A servo motor's rear cover must seal against its rear shield to IP65, though only two screws hold it.

- Joint outline: a cross 126 mm wide with 80 mm arms.
- Metal stops at the screws leave a gap of 1.35 mm.
- Bolt-head pockets, open to the outside, take 14 x 14 mm from the arm corner (63, 40) and every 90° from it, seen from the rear. The cover's screws take 12.5 x 12.5 mm from the corners (-63, 40) and (63, -40).
- Four tabs of the cover reach into the shield, 58.7 mm from the axis.
- At the joint the shield's walls are 3.4 mm thick, as draft brings their outside 0.6 mm in from the outline; round pockets and screws they are 3 to 3.5 mm. The cover's walls are 3 mm thick, from the outline inward.
- The cover is fitted from the rear, and the seal must not fall off meanwhile.

With two screws for four arms, the far corners get little force, so the seal must be soft. I use closed-cell foam 2 mm thick, which the 1.35 mm gap squeezes by a third. Solid rubber would need far more force.

It is one closed band, 3.4 mm wide along the walls and set 0.6 mm inside the outline. The cover's walls press only the outer 2.4 mm of that width; the inner 1 mm hangs free. At the bolt pockets and screws it turns inward and runs round them, because water can stand there. Its inner edge lies 59 mm from the axis on the arms, 0.3 mm outside the cover's tabs.

Die-cutting from self-adhesive sheet makes this outline in one stroke. The adhesive holds the band on the cover while it is fitted.

CAD program (CadQuery, mm):

```python
"""Cover gasket. One closed band, stuck on the cover round its four tabs; it runs inside the tie bolts' pockets and the cover's screws."""

import math

import cadquery as cq

WIDTH, ARM, ARM_R, ROOT_R = 126, 80, 5, 10.5
HALF = WIDTH / 2
CORE_R = 2.5
GASKET_INSET = 0.6
COVER_GASKET_T = 2
COVER_BAND = 3.4
POCKET = 14
POCKET_R = 5
POCKET_WALL = 3.5
COVER_WALL = 3
RECESS = 12.5
RECESS_R = 6
SCREW_LAND = RECESS + COVER_WALL
SCREW_LAND_R = RECESS_R + COVER_WALL
TIE_CORNERS = [(HALF, ARM / 2), (-ARM / 2, HALF), (-HALF, -ARM / 2), (ARM / 2, -HALF)]
COVER_CORNERS = [(-HALF, ARM / 2), (HALF, -ARM / 2)]


def cross(inset=0):
    """The body's outline as a plate, with rounded tips and roots."""
    far, near = HALF - inset, ARM / 2 - inset
    tip, root = max(ARM_R - inset, CORE_R + 1), ROOT_R + inset
    centered = (True, True, False)
    across = cq.Workplane("XY").box(2 * far, 2 * near, COVER_GASKET_T, centered=centered).edges("|Z").fillet(tip)
    along = cq.Workplane("XY").box(2 * near, 2 * far, COVER_GASKET_T, centered=centered).edges("|Z").fillet(tip)
    roots = cq.selectors.BoxSelector((-near - 1, -near - 1, -1), (near + 1, near + 1, COVER_GASKET_T + 1))
    return across.union(along).edges("|Z").edges(roots).fillet(root)


def corner_patches(corners, reach, radius):
    """Rounded squares that reach in from corners of the arms."""
    return (
        cq.Workplane("XY")
        .pushPoints(corners)
        .rect(2 * reach, 2 * reach)
        .extrude(COVER_GASKET_T)
        .edges("|Z")
        .fillet(radius)
    )


def land_points(inset, reach, radius):
    """The room's edge round a land, from the end of the +x arm to the root arc."""
    far, center, root = HALF - inset, ARM / 2 + ROOT_R, ROOT_R + inset
    x, y = HALF - reach, ARM / 2 - reach
    # the rounded corner between the land's side and the root arc
    cx = x - CORE_R
    cy = center - math.sqrt((root + CORE_R) ** 2 - (center - cx) ** 2)
    k = root / (root + CORE_R)
    return [
        (far, y - CORE_R),
        (far - CORE_R, y),
        (x + radius, y),
        (x, y + radius),
        (x, cy),
        (center + (cx - center) * k, center + (cy - center) * k),
    ]


def core_outline(inset):
    """The room inside the band, less the lands, with rounded corners."""
    far, near = HALF - inset, ARM / 2 - inset
    tip = max(ARM_R - inset, CORE_R + 1)
    tie = land_points(inset, POCKET + POCKET_WALL, POCKET_R + POCKET_WALL)
    tie_turned = [(-y, x) for x, y in tie]
    screw = [(-x, y) for x, y in land_points(inset, SCREW_LAND, SCREW_LAND_R)]

    outline = cq.Workplane("XY").moveTo(-screw[0][0], -screw[0][1])
    for s in (1, -1):

        def at(point):
            return (s * point[0], s * point[1])

        def round_tie(path, p):
            return (
                path.lineTo(*at(p[0]))
                .tangentArcPoint(at(p[1]), relative=False)
                .lineTo(*at(p[2]))
                .tangentArcPoint(at(p[3]), relative=False)
                .lineTo(*at(p[4]))
                .tangentArcPoint(at(p[5]), relative=False)
            )

        outline = (
            round_tie(outline, tie)
            .tangentArcPoint(at((near, ARM / 2 + ROOT_R)), relative=False)
            .lineTo(*at((near, far - tip)))
            .tangentArcPoint(at((near - tip, far)), relative=False)
        )
        # the screw land's arc runs straight into the rounded corner at the arm's end
        outline = (
            round_tie(outline, tie_turned)
            .tangentArcPoint(at(screw[5]), relative=False)
            .tangentArcPoint(at(screw[4]), relative=False)
            .lineTo(*at(screw[3]))
            .tangentArcPoint(at(screw[2]), relative=False)
            .tangentArcPoint(at(screw[0]), relative=False)
        )
    return outline.close()


gasket = (
    cross(GASKET_INSET)
    .cut(corner_patches(TIE_CORNERS, POCKET, POCKET_R))
    .cut(corner_patches(COVER_CORNERS, RECESS, RECESS_R))
    .cut(core_outline(GASKET_INSET + COVER_BAND).extrude(COVER_GASKET_T))
)

result = gasket
```
